A thin steel rotor cup has to be fixed square and true on a 1.99 h6 shaft that turns at 18,000 rpm. The cup's top is the datum: it is 1 mm thick, with a 3.6 mm central hole. Above it there is a space 6 mm across and 2.9 mm high. Below, a coil spring of 2.7 mm outside diameter and 0.3 mm wire pushes up with 1.5 N against this part, at 1.4 mm under the datum. The shaft is pushed in from below, flush with the top, and the joint must hold 1.9 N along the axis for the life of the fan. Half a million are made each year.

One millimetre of sheet is too short to hold a shaft square, so the bush lengthens the bore to 3.7 mm, nearly two shaft diameters.

C260 brass stands the cold work. The blank is headed, stress relieved, drilled and reamed, and its tail is riveted over inside the cup. A 5 mm shoulder, 2.5 mm high, lies on the cup and keeps it square. The tail spreads to 4.4 mm across and 0.4 mm high, and its end is the spring's seat.

The bore is 1.97 H7, so the shaft is 0.004 to 0.020 mm tight. Even the loosest pair gives about 80 MPa on 23 mm², or some 180 N at a friction of 0.1, far over 1.9 N. At the tight end the brass yields a little at the bore, which this ductile grade allows. A 2.3 mm countersink at the tail leads the shaft in.

CAD program (FreeCAD, mm):

```python
"""Bush. Its shoulder lies on the cup at z = 0; its tail is riveted over inside."""

import FreeCAD as App
import Part
from FreeCAD import Vector

CUP_T = 1
BUSH_D, BUSH_H, NECK_D, RIVET_D, RIVET_H, BUSH_BORE, BUSH_SINK_D = 5, 2.5, 3.6, 4.4, 0.4, 1.97, 2.3  # the bore is reamed H7 and grips the h6 shaft

bore, sink, tail = BUSH_BORE / 2, BUSH_SINK_D / 2, -CUP_T - RIVET_H

profile = [
    (bore, BUSH_H), (BUSH_D / 2, BUSH_H), (BUSH_D / 2, 0), (NECK_D / 2, 0), (NECK_D / 2, -CUP_T),
    (RIVET_D / 2, -CUP_T), (RIVET_D / 2, tail), (sink, tail), (bore, tail + sink - bore),
]
points = [Vector(x, 0, z) for x, z in profile]
face = Part.Face(Part.makePolygon(points + points[:1]))
result = face.revolve(Vector(0, 0, 0), Vector(0, 0, 1), 360)

Part.show(result)
```
